This link joins elbow and wrist of a 30 kg palletizing robot in a dusty hall; 300 a year.

Datum: elbow axis, mid-plane y = 0, far side positive.

- Wrist pivot: parallel, 775 mm away. Two 25 x 47 x 15 taper bearings and two 30 x 47 x 7 seals, inside a 76 mm fork.
- Servo motor, 130 mm square: face y = -25, pilot 110, four M8 on 145.
- Coaxial reducer: seat y = 14, pilot 133, flange 159, sixteen M6 and a 6 mm pin on 146. A 35 x 52 x 7 seal parts it from the motor.
- Stop buffers 25 x 10, M6 studs, y = 59. Their contact faces lie on rays from the elbow: 14° above the wrist line at 97 and 128 mm, 10° below it at 128 mm.
- Seven lines arrive on the far side: two for this motor, two for the wrist, three to near-side ports (one M20, two M14).

Peak drive torque: 1029 N m.

The link must be light, stiff and hollow, with accurate seats at both ends. I choose A356, sand-cast round one core that rests in four side windows; 300 a year pays for a pattern.

Beyond the elbow motor it is 70 mm wide, which leaves 3 mm a side in the fork. Its depth falls from 190 mm at the elbow to 74 mm at the wrist, as the bending moment does. Walls are 7 mm. At the first window the peak moment is about 1029 x 525/775 = 697 N m. Top and bottom walls, 490 mm² each and 146 mm apart, carry it at about 10 MPa nominal.

The motor sits in a 20 mm recess, back to back with the reducer's pilot, so both are machined about one axis.

One wedge-shaped post on the far face carries all three buffers. A 16 mm rib inside the box backs it, and its flanks are milled so that the stop angles are true. Two 32 mm holes in the far wall take cable grommets.

The part in build123d (millimetres):

```python
"""Forearm."""

import math
from collections import namedtuple
from functools import cache
from build123d import *

PITCH = {3: 0.5, 4: 0.7, 5: 0.8, 6: 1, 8: 1.25, 10: 1.5, 12: 1.75}
POINT, JIG_POINT, REAM_STOCK = 140, 118, 0.3  # the points of carbide and steel drills; what a reamer takes


def sin(angle):
    return math.sin(math.radians(angle))


def cos(angle):
    return math.cos(math.radians(angle))


def tan(angle):
    return math.tan(math.radians(angle))


def polar(r, angle, about=(0, 0)):
    return (about[0] + r * cos(angle), about[1] + r * sin(angle))


def ring(count, d, first=0, about=(0, 0)):
    return [polar(d / 2, first + 360 * k / count, about) for k in range(count)]


class Bolts(namedtuple("Bolts", "size length grip spots")):
    """A pattern of cap screws; grip is what they clamp."""

    @property
    def thread(self):
        return self.length - self.grip + 2 * PITCH[self.size]


FOREARM = 775
ELBOW_RANGE = (31, 151)
DRAFT, STOCK, LEAD = 1.5, 3, 0.8  # castings: draft and machining stock; lead-in of bores
GRIP = 0.04
Motor = namedtuple("Motor", "frame body cap cap_d flange notch pilot pilot_h shaft shaft_l key key_at plug_at bolts")
LARGE_MOTOR = Motor(130, 212, 46, 84, 13, 22, 110, 5, 22, 55, 28, 12, 128, Bolts(8, 25, 13, ring(4, 145, 45)))
ELBOW_MOTOR = LARGE_MOTOR._replace(body=168, plug_at=100, shaft_l=50)
Gear = namedtuple("Gear", "module teeth shift z0 z1")
Pinion = namedtuple("Pinion", "motor gear sleeve sleeve_to neck screw")
J3_PINION = Pinion(ELBOW_MOTOR, Gear(1, 15, 0.3, 75, 86), 35, 54, 12.6, 50)
Reducer = namedtuple("Reducer", "case flange carrier flange_d motor_side_d far_side_d carrier_d bore sun planet cranks crank_d pins case_bolts carrier_bolts case_dowels carrier_dowels")
Dowels = namedtuple("Dowels", "d length spots")  # one half is pressed into the casting; the last of a face is a diamond pin, which clocks the reducer about its pilot, or about a round ISO 8734 dowel
SMALL_DOWEL, LARGE_DOWEL = (6, 16), (10, 30)


def between_cranks(d, *offsets):
    return [polar(d / 2, 60 + 120 * k + a) for k in range(3) for a in offsets]


J3_REDUCER = Reducer((22, 67), (39, 59), (22, 87), 159, 133, 133, 120, 38, J3_PINION.gear, Gear(1, 45, -0.3, 76, 85), 3, 12, 40,
                     Bolts(6, 35, 20, ring(16, 146, 11.25)), Bolts(10, 90, 70, between_cranks(92, -14, 14)),
                     Dowels(*SMALL_DOWEL, ring(1, 146)), Dowels(*LARGE_DOWEL, between_cranks(68, 0)[::2]))
J3_MOTOR_Y = -25
GEAR_GAP = 2  # between a reducer and the wall beside it
Ring = namedtuple("Ring", "bore d w")
WRIST_BEARING = Ring(25, 47, 15)
INPUT_SEAL = Ring(35, 52, 7)
SEAL_LIP = 6
CIRCLIP_D, CIRCLIP_T, CIRCLIP_GROOVE = 49.5, 1.75, 1.85  # DIN 472 for a bore of 47
GREASE_D = 8
GREASE_PITCH = 1
GREASE_THREAD = 10
MARK_W, MARK_H = 4, 3  # zero marks: a slot on each side of a joint; at zero a 4 mm key drops into both
Buffer = namedtuple("Buffer", "d h stud stud_l")
J3_BUFFER = Buffer(25, 10, 6, 8)
OVERRUN = 2  # the stops are met so many degrees past the elbow's range
BUFFER_Y, POST_Y, POST_CUTTER = 59, 75, 20  # the buffers' axes; the top of the posts that carry them, and the cutter that mills their flanks
CLIP_D = 22
CLIP_T = 2
CLIP_REACH = 12
UNION_D = 14
WINDOW_R, WINDOW_FLARE = 20, 3
LUG_FLANK = 19
FORE_W, FORE_WALL, FORE_EDGE, ROOT_R, TIP_R = 70, 7, 4, 95, 37
FORE = [(0, 0, ROOT_R), (-FOREARM, 0, TIP_R)]
ROOT_Y, ROOT_RAMP, RECESS_D, FLANGE_ROOM_D = -45, (-140, -84), 172, 162
FORE_ROOM = (-100, -726)
FORE_WINDOWS = [(-172, -326, 35, 28), (-453, -554, 27, 23)]  # from x, to x, half heights there
FORE_HOLES, FORE_HOLE = [(-244, 47), (-244, -47), (-502, 37), (-502, -37), (-626, 0), (-676, 0)], 8
TOOL_SOCKET, TOOL_SOCKET_D, AIR_PORTS = (-410, 0), 20, [(-369, 15), (-369, -15)]
INLET, OUTLET, GROMMET_D = (-369, 0), (-594, 0), 32  # the inlet lies out of the sweep of upper arm, crank and rod
INLET_POST, INLET_CLIP_Y = (22, 18, 94), 84  # the elbow's loop is clamped to a post beside it: width, depth and top
OUTLET_CLIP, OUTLET_BOSS = (-650, -18), (24, 94)  # and the wrist's loop to a boss: diameter and top
ROOT_CLIP, SIDE_CLIP = Bolts(6, 10, CLIP_T, [(-80, 24)]), (-280, 58)  # for the leads of J3, on the top face (along it, and y) and on the far one
J3_POST, J3_POST_ANGLE, J3_POST_FOOT, J3_POST_RIB = (86, 143), 24, 40, 16  # a wedge on the far face, with a rib inside; its flanks are milled down to its foot
J3_BUFFERS_AT = (128, 97, 128)  # the levers of its buffers: the first two meet stops on the upper arm, the third a peg on the bell crank, which turns about the elbow and joins the levelling rods
CLOSED = 180 + ELBOW_RANGE[0] - OVERRUN - LUG_FLANK  # where the face of the first lies
OPEN = CLOSED - J3_POST_ANGLE  # and those of the other two
J3_GREASE, J3_MARK = 22.5, (87, 98)
WRIST_BEARING_Y = 11


def on_x(spots, x, out):
    """Places on a face across x, with their z out of the metal; on_y and on_z likewise."""
    return [Location(Plane((x, a, b), x_dir=(0, 1, 0), z_dir=(out, 0, 0))) for a, b in spots]


def on_y(spots, y, out):
    return [Location(Plane((a, y, b), x_dir=(1, 0, 0), z_dir=(0, out, 0))) for a, b in spots]


def on_z(spots, z, out):
    return [Location(Plane((a, b, z), x_dir=(1, 0, 0), z_dir=(0, 0, out))) for a, b in spots]


CENTRE = [(0, 0)]


def side(y):
    """The plane at y on which side views are drawn; it looks to -y."""
    return Plane.XZ.offset(-y)


def spoke(angle, about=(0, 0)):
    """A frame in the side view, whose x runs out from a joint at an angle."""
    return Pos(about[0], 0, about[1]) * Rot(0, -angle, 0)


def turned(profile, corner=0):
    """A solid of revolution about z, from (r, z) points; corner rounds those that lie off the axis."""
    with BuildPart() as part:
        with BuildSketch(Plane.XZ) as section:
            with BuildLine():
                Polyline(*profile, close=True)
            make_face()
            if corner:
                fillet([v for v in section.vertices() if v.X > 0], corner)
        revolve(axis=Axis.Z)
    return part.part


@cache
def bore(d, depth, lead=0, over=0):
    """A flat-bottomed bore down from z = 0, with a lead-in; over also clears what stands above."""
    r = d / 2
    mouth = [(r + lead, over)] * bool(over) + [(r + lead, 0)] * bool(lead or not over) + [(r, -lead)] * bool(lead)
    return turned([(0, over), *mouth, (r, -depth), (0, -depth)])


def tap_drill(size, pitch):
    return round(size - pitch + 0.01, 1)


def drill_depth(thread, pitch):
    return thread + 2 * pitch


@cache
def tapped(size, thread, point=POINT, pitch=0):
    """A blind tapped hole down from z = 0, with its drill's point; the pitch is coarse unless it is given."""
    core, depth = tap_drill(size, pitch or PITCH[size]) / 2, drill_depth(thread, pitch or PITCH[size])
    return turned([(0, 0), (size / 2, 0), (size / 2, -thread), (core, -thread), (core, -depth), (0, -depth - core / tan(point / 2))])


@cache
def drilled(d, depth, point=POINT):
    return turned([(0, 0), (d / 2, 0), (d / 2, -depth), (0, -depth - d / 2 / tan(point / 2))])


@cache
def reamed(d, depth):
    """A blind reamed hole; its drill goes a little further."""
    return bore(d, depth) + drilled(d - REAM_STOCK, depth + 1)


def dowel_hole(dowels):
    return reamed(dowels.d, dowels.length / 2)


def stud_hole(buffer):
    return tapped(buffer.stud, buffer.stud_l + 2 * PITCH[buffer.stud], JIG_POINT)


@cache
def grease_port(length):
    """A drilled way with the thread for a nipple or a plug."""
    return drilled(GREASE_D - GREASE_PITCH, length, JIG_POINT) + bore(GREASE_D, GREASE_THREAD, over=1)


def slot(stroke, width, depth, corner=0):
    """What an end mill takes between two places on its floor, which lie along their x; corner is that of a bull-nosed one."""
    a, b = stroke
    with BuildPart() as part:
        with BuildSketch(Plane(a)):
            SlotCenterPoint(((a.inverse() * b).position.X / 2, 0), (0, 0), width)
        extrude(amount=depth)
        if corner:
            fillet(part.faces().sort_by(Axis(Plane(a).origin, Plane(a).z_dir))[0].edges(), corner)
    return part.part


def cut(tool, places):
    """Takes a tool's shape out of the piece being built, at each place."""
    with Locations(*places):
        add(tool, mode=Mode.SUBTRACT)


def put(shape, places):
    with Locations(*places):
        add(shape)


def belt(wheels, grow=0):
    """The face inside a belt that runs anticlockwise round wheels (x, y, r); a negative r makes a hollow curve."""
    wheels = [(x, y, r + grow) for x, y, r in wheels]
    after = wheels[1:] + wheels[:1]
    ways = [math.degrees(math.atan2(b[1] - a[1], b[0] - a[0]) + math.asin((a[2] - b[2]) / math.dist(a[:2], b[:2]))) - 90 for a, b in zip(wheels, after)]
    edges = []
    for k, (a, b) in enumerate(zip(wheels, after)):
        start, end = ways[k - 1], ways[k]
        sweep = (end - start) % 360 if a[2] > 0 else -((start - end) % 360)
        edges.append(Edge.make_three_point_arc(*(polar(a[2], start + sweep * t, a) for t in (0, 0.5, 1))))
        edges.append(Edge.make_line(polar(a[2], end, a), polar(b[2], end, b)))
    return Face(Wire(edges))


def box_wheels(x0, x1, y0, y1, r):
    return [(x0 + r, y0 + r, r), (x1 - r, y0 + r, r), (x1 - r, y1 - r, r), (x0 + r, y1 - r, r)]


def stack(wheels, plane, levels):
    """A solid through an outline at each (height over the plane, growth); wheels may also be a function of the growth."""
    outline = wheels if callable(wheels) else lambda grow: belt(wheels, grow)
    return Solid.make_loft([(plane.offset(h) * outline(grow)).outer_wire() for h, grow in levels], ruled=True)


def slab(wheels, plane, low, high, edge=0, draft=DRAFT, grow=0):
    """A cast slab from low to high over the parting plane, drafted away from it, with its end faces' edges rounded."""
    levels = sorted({low, high, *[0] * (low < 0 < high)})
    with BuildPart() as part:
        add(stack(wheels, plane, [(h, grow - abs(h) * tan(draft)) for h in levels]))
        if edge:
            ends = part.faces().filter_by(plane).sort_by(Axis(plane.origin, plane.z_dir))
            fillet([e for face, h in ((ends[0], low), (ends[-1], high)) if h for e in face.edges()], edge)
    return part.part


@cache
def boss(d, high, edge=2, draft=DRAFT):
    """A round cast boss, d across at its foot on z = 0."""
    with BuildPart() as part:
        Cone(d / 2, d / 2 - high * tan(draft), high, align=(Align.CENTER, Align.CENTER, Align.MIN))
        fillet(part.edges().sort_by(Axis.Z)[-1], edge)
    return part.part


def hollow(d, deep, edge=3):
    """A round cast recess, d across at its mouth on z = 0."""
    return Rot(180, 0, 0) * Pos(0, 0, -1) * boss(d, deep + 1, edge, 2)


def window(wheels, y, out, wall, seat=0):
    """A cored opening through a wall whose face is at y, with a flared mouth; seat is the length of its core print."""
    levels = [(-wall - 2, 0), (-WINDOW_FLARE, 0), (0, WINDOW_FLARE * 0.8), (seat or 1, WINDOW_FLARE * 0.8 - (seat or 1) * tan(4))]
    return stack(wheels, side(y), [(-out * h, grow) for h, grow in levels])


def motor_seat(motor, seal):
    """The pilot, the seal's seat and the hole behind it, down from the motor's face: (diameter, depth) of each."""
    return [(motor.pilot, motor.pilot_h + 1), (seal.d, motor.pilot_h + 2 + seal.w), (seal.bore + SEAL_LIP, 34)]


def cut_motor_seat(motor, seal, place):
    (pilot, top), (seat, floor), (hole, depth) = motor_seat(motor, seal)
    cut(bore(pilot, top, LEAD), [place])
    cut(bore(seat, floor - top, LEAD), [place * Pos(0, 0, -top)])
    cut(bore(hole, depth), [place])


def clip_loop(d):
    """The middle of a P-clip's loop, as x and z from its screw's hole."""
    return -d / 2 - CLIP_REACH, d / 2 + CLIP_T


TIP = (-FOREARM, 0)
J3_SEAT, J3_FLOOR = J3_MOTOR_Y + J3_REDUCER.flange[0], J3_MOTOR_Y + J3_REDUCER.case[0] - GEAR_GAP
FORE_SLOPE = math.degrees(math.asin((ROOT_R - TIP_R) / FOREARM))
J3_PORT_L = ROOT_R - J3_REDUCER.motor_side_d / 2 + 3
J3_PORT = spoke(J3_GREASE) * on_x([(J3_FLOOR, 0)], ROOT_R, 1)[0]
ROOT_MARK = [spoke(270) * at for at in on_y([(r, 0) for r in J3_MARK], FORE_W / 2 - MARK_H, 1)]
ROOT_CLIP_AT = spoke(FORE_SLOPE) * Pos(0, 0, ROOT_R) * Rot(-DRAFT, 0, 0) * Pos(*ROOT_CLIP.spots[0]) * Rot(0, 0, 90)
INLET_CLIP_AT = Pos(INLET[0], INLET_CLIP_Y, INLET[1]) * Rot(-DRAFT, 0, 180) * Pos(-clip_loop(CLIP_D)[0], 0, -clip_loop(CLIP_D)[1])
SIDE_CLIP_AT, OUTLET_CLIP_AT = on_y([SIDE_CLIP], FORE_W / 2, 1)[0] * Rot(0, 0, -90), on_y([OUTLET_CLIP], OUTLET_BOSS[1], 1)[0] * Rot(0, 0, 90)
J3_FLANKS = ((CLOSED, 1), (OPEN, -1))  # the spoke of each flank's buffers, and the way that it looks
J3_BUFFERS = [spoke(angle) * on_z([(x, BUFFER_Y)], -out * J3_BUFFER.h, out)[0] for x, (angle, out) in zip(J3_BUFFERS_AT, (*J3_FLANKS, J3_FLANKS[1]))]
J3_FLANK_CUTS = [[spoke(angle) * at for at in on_y([(x, out * (POST_CUTTER / 2 - J3_BUFFER.h)) for x in (J3_POST[0] - 12, J3_POST[1] + 12)], J3_POST_FOOT, 1)] for angle, out in J3_FLANKS]


def j3_post_outline(r=5):
    corner = lambda x, angle, out: (*polar(J3_BUFFER.h - STOCK + r, angle - out * 90, polar(x, angle)), r)
    inner, outer = J3_POST[0] + r, J3_POST[1] - r
    return [corner(inner, *J3_FLANKS[1]), corner(outer, *J3_FLANKS[1]), corner(outer, *J3_FLANKS[0]), corner(inner, *J3_FLANKS[0])]


@cache
def forearm_body():
    half = FORE_W / 2
    with BuildPart() as arm:
        add(slab(FORE, side(0), -half, -ROOT_Y))
        with BuildSketch() as ramp:  # the near face steps up to the motor's rim
            Polygon((-2 * FOREARM, -half), (-2 * FOREARM, 2 * ROOT_Y), (2 * ROOT_R, 2 * ROOT_Y), (2 * ROOT_R, ROOT_Y), (ROOT_RAMP[1], ROOT_Y), (ROOT_RAMP[0], -half), align=None)
            fillet([v for v in ramp.vertices() if ROOT_RAMP[0] - 1 < v.X < 0], 120)
        extrude(amount=2 * ROOT_R, both=True, mode=Mode.SUBTRACT)
        fillet([e for e in arm.edges() if abs(e.center().Y) > half - 1 and abs(e.tangent_at(0.4).Z) < 0.9999], FORE_EDGE)
        add(slab(j3_post_outline(), side(half - 1), half - 1 - POST_Y, 0, 3, 1))
        (x, y, z), (width, depth, top) = INLET_CLIP_AT.position, INLET_POST
        add(slab(box_wheels(x - width + 8, x + 8, z - depth, z, 3), side(half - 1), half - 1 - top, 0, 2, grow=(y - half + 1) * tan(DRAFT)))
        put(boss(OUTLET_BOSS[0], OUTLET_BOSS[1] - half + 1), on_y([OUTLET_CLIP], half - 1, 1))
        fillet([e for foot in arm.faces().filter_by(Plane.XZ).sort_by(SortBy.AREA)[-2:].sort_by(Axis.Y)[-1].inner_wires() for e in foot.edges() if e.center().X < -J3_POST[1] - 10], 3)
        cut(hollow(RECESS_D - 2 * STOCK, J3_MOTOR_Y - ROOT_Y - STOCK), on_y(CENTRE, ROOT_Y, -1))
        cut(hollow(FLANGE_ROOM_D - 2 * STOCK, half - J3_SEAT - STOCK), on_y(CENTRE, half, 1))
        cut(hollow(J3_REDUCER.motor_side_d - 2 * STOCK, J3_SEAT + STOCK - 1), on_y(CENTRE, J3_SEAT + STOCK, 1))
    return arm.part


def forearm_windows(seat=0):
    r = WINDOW_R
    outlines = [[(x1 + r, r - h1, r), (x0 - r, r - h0, r), (x0 - r, h0 - r, r), (x1 + r, h1 - r, r)] for x0, x1, h0, h1 in FORE_WINDOWS]
    return [window(wheels, out * FORE_W / 2, out, FORE_WALL, seat) for wheels in outlines for out in (-1, 1)]


@cache
def forearm_room():
    half = FORE_W / 2 - FORE_WALL
    corners = [(x - way * 10, up * (ROOT_R + (x - way * 10) * sin(FORE_SLOPE) - FORE_WALL - 10), 10)
               for x, way, up in ((FORE_ROOM[1], -1, -1), (FORE_ROOM[0], 1, -1), (FORE_ROOM[0], 1, 1), (FORE_ROOM[1], -1, 1))]
    with BuildPart() as room:
        add(slab(corners, side(0), -half, half, 4))
        cut(slab([(ROOT_R - 10, 0, J3_POST_RIB / 2), (J3_POST[1], 0, J3_POST_RIB / 2)], side(0), -half - 1, half + 1, draft=-DRAFT), [spoke((CLOSED + OPEN) / 2)])
    return room.part


half, seat = FORE_W / 2, on_y(CENTRE, J3_MOTOR_Y, -1)[0]
with BuildPart() as arm:
    add(forearm_body())
    add([forearm_room(), *forearm_windows()], mode=Mode.SUBTRACT)
    # from the near side: the J3 motor, the ports and the holes for valves and clamps
    cut(bore(RECESS_D, J3_MOTOR_Y - ROOT_Y), on_y(CENTRE, ROOT_Y, -1))
    cut_motor_seat(ELBOW_MOTOR, INPUT_SEAL, seat)
    cut(tapped(ELBOW_MOTOR.bolts.size, ELBOW_MOTOR.bolts.thread), [seat * Pos(*at) for at in ELBOW_MOTOR.bolts.spots])
    for d, spots, depth in ((FORE_HOLE, FORE_HOLES, FORE_W), (TOOL_SOCKET_D, [TOOL_SOCKET], FORE_WALL + 1), (UNION_D, AIR_PORTS, FORE_WALL + 1)):
        cut(bore(d, depth), on_y(spots, -half, -1))
    # from the far side: the J3 reducer, the wrist's bearings, the cables' holes and clips, the stops' post and the zero mark
    cut(bore(FLANGE_ROOM_D, half - J3_SEAT), on_y(CENTRE, half, 1))
    cut(bore(J3_REDUCER.motor_side_d, J3_SEAT - J3_FLOOR, LEAD), on_y(CENTRE, J3_SEAT, 1))
    cut(tapped(J3_REDUCER.case_bolts.size, J3_REDUCER.case_bolts.thread), on_y(J3_REDUCER.case_bolts.spots, J3_SEAT, 1))
    cut(bore(WRIST_BEARING.d - GRIP, half + 1, LEAD), on_y([TIP], half, 1) + on_y([TIP], -half, -1))
    cut(bore(CIRCLIP_D, CIRCLIP_GROOVE), [at for out in (1, -1) for at in on_y([TIP], out * (WRIST_BEARING_Y - CIRCLIP_T), -out)])
    cut(bore(GROMMET_D, FORE_WALL + 1), on_y([INLET, OUTLET], half, 1))
    cut(bore(ROOT_CLIP.size, FORE_WALL + 1), [SIDE_CLIP_AT])
    cut(tapped(ROOT_CLIP.size, ROOT_CLIP.thread), [OUTLET_CLIP_AT])
    cut(dowel_hole(J3_REDUCER.case_dowels), on_y(J3_REDUCER.case_dowels.spots, J3_SEAT, 1))
    add([slot(ROOT_MARK, MARK_W, 2 * MARK_H), *[slot(stroke, POST_CUTTER, POST_Y) for stroke in J3_FLANK_CUTS]], mode=Mode.SUBTRACT)
    # in a jig: the threads of the buffers and two cable clips, and the grease inlet
    cut(stud_hole(J3_BUFFER), J3_BUFFERS)
    cut(tapped(ROOT_CLIP.size, ROOT_CLIP.thread, JIG_POINT), [ROOT_CLIP_AT, INLET_CLIP_AT])
    cut(grease_port(J3_PORT_L), [J3_PORT])

result = arm.part
```
